- An adjustable stop on the rear rod of an air cylinder. It strikes the tube's rear collar to end the outward stroke.
- Datum: the collar's outer face, which is flat between 17.1 and 36 mm across. Two spanner holes in it come within 13.95 mm of the axis.
- With the stop at its longest setting and touching, the rod's 15.9 mm body tapers to 14.3 mm and ends in a shoulder 1 mm behind the datum. From there the rod is M14 x 1.5 for 33.5 mm, the first 2 mm being a relief.
- The user screws the stop up to 10 mm along the rod, where the shoulder must end the adjustment.
- A lock nut, 22 mm across flats and 8 mm thick, jams against its back and must stay wholly on the rod at every setting.
- It lands with up to 0.15 J and is then pressed on with 603 N, in dust and oil mist. The rod's body is 66 mm long from the piston to the shoulder.
- The gap between stop and collar opens to 45 mm and closes with the full thrust. The machine must guard it.
- 3,000 a year.

The stop has to pass over the rod's shoulder as it is screwed in. A recess 17 mm across and 11 mm deep does that: 1 mm is used at the longest setting, and the other 10 mm is the adjustment. Its floor then meets the shoulder.

Behind the recess are 15.5 mm of M14 x 1.5 thread, more than one diameter. Total length is 26.5 mm, which leaves exactly the nut's 8 mm of rod thread, end chamfer included, at the longest setting.

At 26 mm across, the stop stays inside the collar's spanner holes. The contact ring, between chamfers of 17.6 and 25.4 mm, has 263 mm², so the thrust of 603 N gives 2.3 MPa. The blow gives more. If the rod's 66 mm body alone took up the 0.15 J, at 620 kN/mm, the force would peak at √(2 x 150 N mm x 620,000 N/mm) = 13.6 kN, or 14.2 kN with the thrust. That is 54 MPa, well under the 240 MPa or so at which the collar's aluminium 6061-T6 yields.

Two flats 22 mm across match the lock nut, so one spanner size does both. They lie over the threaded part, where the wall is thick.

Free-cutting steel suits turning, tapping and two milled flats. Blackening gives it some protection against rust.

CAD program (CadQuery, mm):

```python
"""Stopper. z = 0 is the face that strikes the head collar."""

import cadquery as cq

ADJUSTMENT = 10
EDGE = 0.3  # chamfers on the striking face's two edges
ROD_THREAD = 14
TAIL_OUT = 1  # from the collar's outer face to the rod's shoulder, at the longest setting and touching
STOPPER_D, STOPPER_L, STOPPER_CHAMFER = 26, 26.5, 0.8
STOPPER_FLATS, STOPPER_FLATS_L = 22, 14
STOPPER_RECESS_D, STOPPER_RECESS_L = 17, TAIL_OUT + ADJUSTMENT  # ends the adjustment on the rod's shoulder


stopper = (
    cq.Workplane("XY")
    .circle(STOPPER_D / 2)
    .extrude(STOPPER_L)
    .faces(">Z")
    .edges()
    .chamfer(STOPPER_CHAMFER)
    .faces("<Z")
    .workplane()
    .cboreHole(ROD_THREAD, STOPPER_RECESS_D, STOPPER_RECESS_L)
    .faces("<Z")
    .edges()
    .chamfer(EDGE)
)

# what two spanner flats take off the round
flats = (
    cq.Workplane("XY", origin=(0, 0, STOPPER_L))
    .rarray(STOPPER_FLATS + STOPPER_D, 1, 2, 1)
    .rect(STOPPER_D, 2 * STOPPER_D)
    .extrude(-STOPPER_FLATS_L)
)

result = stopper.cut(flats)
```
